- Joins a palletizer's gripper frame to the aluminium plate that carries its suction cups; one on each side.
- Datum: the gripper's centre; y is the distance from its long centreline.
- Above: an upright steel rib, 470 mm long and 8 thick, between y 110 and y 118.
- Below: the flat cup plate, 8 mm thick. It has to come off for exchange.
- Cup fittings stand on the plate in rows, with free space from y 68 to y 172 between them. A vacuum tube takes up y 82 to y 92.
- Load: about 0.9 kN pull on the worse side in the hardest stop, spread along the rib.
- Hands reach in here to change tubes.
- 120 a year.

The rib is only 8 mm thick and can't take screws from above, so it gets a flange: an S235 strip, 470 × 42 × 8 mm, welded under it.

The strip covers y 104 to 146. That leaves a 6 mm ledge inside the rib for a weld, 12 mm to the vacuum tube, and room outside for screws. Five 9 mm holes for M8 stand at y 135, 17 mm from the rib's outer face, so a 13 mm head and its key clear the weld. With 108 mm between them they hold the cup plate along most of the rib.

The load is light: 0.9 kN over five screws is 180 N each. But they stand 21 mm outside the rib's middle and only 11 mm inside the strip's outer edge, on which the strip pries: that makes up to 180 × 32 / 11 = 520 N each, still little for an M8. Through screws let the plate come off without touching the weld.

Outline and holes are laser cut in one go. The corners have a 5 mm radius and the upper edge is broken by 0.5 mm, because hands work beside it; then it is painted with the frame.

CAD program (build123d, mm):

```python
"""Gripper foot, drawn about its own middle: y = 0 lies 125 from the gripper's centre, +Y points outward, and the underside is z = 0."""

from build123d import *

CLEAR = {4: 4.5, 5: 5.5, 6: 6.6, 8: 9, 10: 11, 12: 13.5, 16: 17.5}
EDGE_BREAK = 0.5  # on the cut edges that a hand meets, where a plate isn't tumbled


def row_of(count, pitch, middle=0.0):
    return [middle + pitch * (k - (count - 1) / 2) for k in range(count)]


RIB_L = 470
FOOT_W, FOOT_T, FOOT_Y, FOOT_SCREW_Y = 42, 8, 125, 135
CUP_PITCH = 108
FOOT_SCREWS = row_of(5, CUP_PITCH)


def border(part, end=-1):
    """The outer edges of a plate's top, or with end 0 of its underside."""
    return part.faces().sort_by(Axis.Z)[end].outer_wire().edges()


with BuildPart() as part:
    with BuildSketch():
        RectangleRounded(RIB_L, FOOT_W, 5)
        with Locations(*[(u, FOOT_SCREW_Y - FOOT_Y) for u in FOOT_SCREWS]):
            Circle(CLEAR[8] / 2, mode=Mode.SUBTRACT)
    extrude(amount=FOOT_T)
    chamfer(border(part), EDGE_BREAK)

result = part.part
```
